Behind a robot arm's turret, air valve, wiring and board need a turning housing. Datum: the vertical axis at table level.

- Floor plate from 35 to 43 mm up, reaching 76.5 mm behind; half width 66.4 mm at the rear, 67.7 mm at the axis. M3 threads in its sides, 12 and 48 mm behind, 39 mm up.
- A front cover joins at the axis plane.
- Two 42 mm reducers leave sideways, 146 mm up, above the axis. Between them the arm, 59 mm wide, swings back.
- A 6 mm air tube leaves upward, 61 mm left, 28 mm behind.
- Lead fitting M25 at the rear, 16 mm left, 60 mm up; a hole for a 3 mm lamp 50 mm above it; round both a glued panel, 128 × 89 × 0.5 mm, centred 69.5 mm up.
- Fixed below: screw heads up to 17.3 mm high, and a pin up to 53.5 mm from the axis.
- 1,000 a year.

The cover is a deep box, open toward the axis plane. At this volume a mould in ABS pays, if it stays simple. So everything draws toward the open side: walls of 2.5 mm with 1° draft, a 3 mm end wall recessed for the panel, and openings that run out to the open edge.

From 24 mm behind the axis forward, everything above about 118 mm is open. That clears shoulder and reducers. Behind it a 66 mm slot in the roof lets the arm swing back, and a 7 mm notch passes the tube.

The bottom edge stays above 20 mm. A 60 mm radius opening, set 5 mm forward, passes the fixed pin by 1.5 mm.

Two ribs inside the end wall stand on the floor plate and carry the cover while four screws go in at the sides. Their ends are bevelled to lift it into place. The 3.4 mm side holes are drilled later, which saves slides.

The model, in build123d:

```python
"""Rear cover."""

import math
from build123d import *

CLEAR = {3: 3.4, 4: 4.5}
BASE_T = 6
FOOT_H = 8
BASE_TOP = FOOT_H + BASE_T
SLEW_B = 7
SLEW_GAP = 6
SPINDLE_FOOT = 2.5
SLEW_STACK = 2 * SLEW_B + SLEW_GAP
SLEW_Z = BASE_TOP + SPINDLE_FOOT
FLOOR_T = 8
FLOOR_SEAT = 1.5
FLOOR_Z = SLEW_Z + SLEW_STACK - FLOOR_SEAT
FLOOR_TOP = FLOOR_Z + FLOOR_T
TUBE_D = 6
WALL, END_WALL, EDGE_R = 2.5, 3, 2
DRAFT, SHUT_OFF = 1, 3  # degrees on the walls and on the edges of openings
COVER_HALF, COVER_REAR, COVER_LOW, COVER_KNEE, COVER_HIGH, COVER_LEAN = 69, -80, 22, 120, 168, 8
SLOT_W, SLOT_REAR = 66, -71
NOTCH_Y, NOTCH_Z, TUBE_EXIT = -24, 118, (-61, -28)  # round the reducers; the air tube's notch
SKIRT_R, SKIRT_OFFSET = 60, 5  # opening in the bottom, clear of the fixed pin
COVER_SCREWS = (-48, -12, 12, 42)  # along each side
COVER_SCREW_Z = FLOOR_Z + FLOOR_T / 2
RIB_X, RIB_H, RIB_T, RIB_TOP, RIB_LEAD = 45, 6, 1.6, 114, 3
PANEL_W, PANEL_H, PANEL_R, PANEL_T, PANEL_Z, PANEL_GAP = 128, 89, 6, 0.5, 69.5, 0.5
GLAND_X = -16
GLAND_Z = 60
GLAND_HOLE = 25.4
LAMP_Z, LAMP_HOLE = 110, 3.2


def turned(point, angle):
    c, s = math.cos(math.radians(angle)), math.sin(math.radians(angle))
    return (point[0] * c - point[1] * s, point[0] * s + point[1] * c)


def polar(radius, angle):
    return turned((radius, 0), angle)


def plus(*points):
    return tuple(map(sum, zip(*points)))


def inside_half(y):
    """Half the width inside the turret covers, which are widest at their seam."""
    return COVER_HALF - WALL + (-COVER_REAR - abs(y)) * math.tan(math.radians(DRAFT))


DOWN = (Align.CENTER, Align.CENTER, Align.MAX)


def wrap(*circles):
    """The face inside a line drawn anticlockwise round circles (x, y, r); r < 0 is a hollow corner, 0 a sharp one."""
    normals, edges = [], []
    for (x0, y0, r0), (x1, y1, r1) in zip(circles, circles[1:] + circles[:1]):
        normals.append(math.degrees(math.atan2(y1 - y0, x1 - x0) - math.acos((r0 - r1) / math.hypot(x1 - x0, y1 - y0))))
    on = lambda circle, angle: plus(circle[:2], polar(circle[2], angle))
    for k, circle in enumerate(circles):
        a, b = normals[k - 1], normals[k]
        if circle[2]:
            sweep_angle = (b - a) % 360 if circle[2] > 0 else -((a - b) % 360)
            edges.append(Edge.make_three_point_arc(on(circle, a), on(circle, a + sweep_angle / 2), on(circle, b)))
        edges.append(Edge.make_line(on(circle, b), on(circles[(k + 1) % len(circles)], b)))
    return Face(Wire(edges))


def hood(end, seam, top, knee, lean, wall=0, end_wall=0):
    """A drafted box from its end face to the seam; above the knee the end face leans in."""
    way, slope = math.copysign(1, seam - end), math.tan(math.radians(DRAFT))
    half = inside_half(end) + WALL - wall
    y0, y1 = end + way * end_wall, seam + way * bool(wall)
    low, high = COVER_LOW + (abs(end) + COVER_REAR) * slope + wall, top - wall
    with BuildPart() as box:
        for y in (y0, y1):
            grow = abs(y - end) * slope
            with BuildSketch(Plane.XZ.offset(-y)):
                with Locations((0, (low + high) / 2)):
                    Rectangle(2 * (half + grow), high - low + 2 * grow)
        loft(ruled=True)
        with BuildSketch(Plane.YZ):
            Polygon((y0, knee), (y0 + 2 * way * lean, 2 * top - knee), (y0, 2 * top - knee), align=None)
        extrude(amount=2 * half, both=True, mode=Mode.SUBTRACT)
        fillet(box.edges().filter_by(lambda e: abs(e.center().Y - y1) > 0.01), 0.8 if wall else EDGE_R)
    return box.part


def skirt_opening(way):
    with Locations((0, way * SKIRT_OFFSET, COVER_LOW + 2 * WALL)):
        Cylinder(SKIRT_R, COVER_HIGH, align=DOWN)


def top_slot(x, end, width, z):
    """A slot through a cover's top at z, which widens from its end to the seam."""
    r, way = min(width / 2 - 0.5, 3), math.copysign(1, end)
    mouth = width / 2 + (abs(end) + 1) * math.tan(math.radians(SHUT_OFF))
    corners = [(x + way * (width / 2 - r), end - way * r, r), (x - way * (width / 2 - r), end - way * r, r), (x - way * mouth, -way, 0),
               (x + way * mouth, -way, 0)]
    extrude(Plane.XY.offset(z - 2 * WALL) * wrap(*corners), COVER_HIGH)


def rear_cover_openings():
    """For the arm, the air tube, the reducers and the fixed pin below."""
    with BuildPart() as openings:
        top_slot(0, SLOT_REAR, SLOT_W, COVER_HIGH + 1)
        top_slot(TUBE_EXIT[0], TUBE_EXIT[1] - (TUBE_D + 1) / 2, TUBE_D + 1, COVER_HIGH + 1)
        notch = wrap((NOTCH_Y + 6, NOTCH_Z + 7, 6), (1, NOTCH_Z, 0), (1, 2 * COVER_HIGH, 0), (NOTCH_Y, 2 * COVER_HIGH, 0))
        extrude(Plane.YZ * notch, 2 * COVER_HALF, both=True)
        skirt_opening(1)
    return openings.part


def rear_cover_outside():
    with BuildPart() as outside:
        add(hood(COVER_REAR, 0, COVER_HIGH, COVER_KNEE, COVER_LEAN))
        with BuildSketch(Plane.XZ.offset(-COVER_REAR)):
            with Locations((0, PANEL_Z)):
                RectangleRounded(PANEL_W + 2 * PANEL_GAP, PANEL_H + 2 * PANEL_GAP, PANEL_R + PANEL_GAP)
        extrude(amount=-PANEL_T, taper=SHUT_OFF, mode=Mode.SUBTRACT)
    return outside.part


def rear_cover_shell():
    """The cover as moulded."""
    with BuildPart() as cover:
        add(rear_cover_outside())
        add(hood(COVER_REAR, 0, COVER_HIGH, COVER_KNEE, COVER_LEAN, WALL, END_WALL), mode=Mode.SUBTRACT)
        with BuildSketch(Plane.XZ.offset(-COVER_REAR - END_WALL)):  # two ribs, whose ends stand on the turret floor
            with Locations(*[(s * RIB_X, (FLOOR_TOP + RIB_TOP) / 2) for s in (-1, 1)]):
                Rectangle(RIB_T, RIB_TOP - FLOOR_TOP)
        extrude(amount=-RIB_H, taper=DRAFT)
        with BuildSketch(Plane.YZ):  # their lead-in, which lifts the cover onto the floor
            with Locations((COVER_REAR + END_WALL + RIB_H, FLOOR_TOP)):
                RegularPolygon(RIB_LEAD, 4)
        extrude(amount=RIB_X + RIB_T, both=True, mode=Mode.SUBTRACT)
        add(rear_cover_openings(), mode=Mode.SUBTRACT)
        for d, z in ((GLAND_HOLE, GLAND_Z), (LAMP_HOLE, LAMP_Z)):
            with Locations(Plane((GLAND_X, COVER_REAR, z), z_dir=(0, -1, 0))):
                Hole(d / 2, 2 * END_WALL)
    return cover.part


shell = rear_cover_shell()
screws = COVER_SCREWS[:2]

with BuildPart() as cover:
    add(shell)
    with Locations(*[Plane((0, y, COVER_SCREW_Z), z_dir=(1, 0, 0)) for y in screws]):
        Hole(CLEAR[3] / 2)

result = cover.part
```
